Two of these panels, 3,000 a year, close the flanks of a helium compressor's cabinet, and the budget covers one set of tools for both. With x and y from the cabinet's middle, the rear at +y and heights from the base's top, each stands on the base and lies against frame faces at x = ±244 mm, which hold M5 nuts at y = 248.5, heights 60 and 360; the hood above starts at 422 and is 495 wide. In front a corner cover ends at y = −228 and leaves a pocket behind its lip, from x = ±244 to ±245.7 and 6 mm deep; at the rear the frame ends at y = 267, and a rear cover begins at x = −241; mains wiring runs behind, and every three years the left panel comes off to let a spanner in.

One mould for both sides needs a panel that works either way up, so edges, grooves and screw holes are symmetrical about its middle height. It is injection moulded in ABS V0, which puts itself out next to mains wiring. The 3.5 mm wall brings its face from 244 to 247.5 mm, flush with the hood, and the height of 419 mm leaves 3 mm between base and hood. At the front the wall thins to a 1.6 mm tongue, which slips into the pocket and holds that end without screws; the two at the rear are the panel's only screws. Their 7 mm holes leave an M5 screw 1 mm all round, as a 505 mm moulding varies in length. The rear edge turns in to 6 mm from the face and covers the frame's corner.

The part in CadQuery (millimetres):

```python
"""Side cover, drawn as the right-hand one. Outer face on x = 0, middle height on z = 0, y from the cabinet's middle.
SIDE_Z and SIDE_SCREW_ZS are heights from the floor, which lies 73 mm below the base's top. It stands on the base and laps behind the corner cover; either way up it fits the other side."""

import cadquery as cq

GROOVE_W = 6
GROOVE_DEEP = 1.2
COVER_HOLE = 7  # under the cup washers: room for the mouldings to shrink and grow
COVER_WALL = 3.5
COVER_SEAM_Y, SIDE_END_Y, SIDE_LIP, LAP = -228, 271.5, 6, 6
SIDE_H, SIDE_Z, SIDE_GROOVE_YS, SIDE_GROOVE_L = 419, 283, (-81, 107), 376
SIDE_SCREW_Y, SIDE_SCREW_ZS = 248.5, (SIDE_Z - 150, SIDE_Z + 150)

tongue = COVER_WALL - 1.6
cover = (
    cq.Workplane("XY")
    .polyline([
        (0, COVER_SEAM_Y + 0.8),
        (0, SIDE_END_Y - 0.1),
        (-SIDE_LIP, SIDE_END_Y),
        (-SIDE_LIP, SIDE_END_Y - COVER_WALL),
        (-COVER_WALL, SIDE_END_Y - COVER_WALL),
        (-COVER_WALL, COVER_SEAM_Y - LAP + 0.5),
        (-tongue, COVER_SEAM_Y - LAP + 0.5),
        (-tongue, COVER_SEAM_Y + 0.8),
    ])
    .close()
    .extrude(SIDE_H / 2, both=True)
)

# "ZY" looks into the cover: local x is z, local y is y
grooves = (
    cq.Workplane("ZY")
    .pushPoints([(0, y) for y in SIDE_GROOVE_YS])
    .rect(SIDE_GROOVE_L, GROOVE_W)
    .extrude(GROOVE_DEEP, taper=45)
)
screw_holes = (
    cq.Workplane("ZY")
    .pushPoints([(z - SIDE_Z, SIDE_SCREW_Y) for z in SIDE_SCREW_ZS])
    .circle(COVER_HOLE / 2)
    .extrude(COVER_WALL)
)

result = cover.cut(grooves).cut(screw_holes)
```
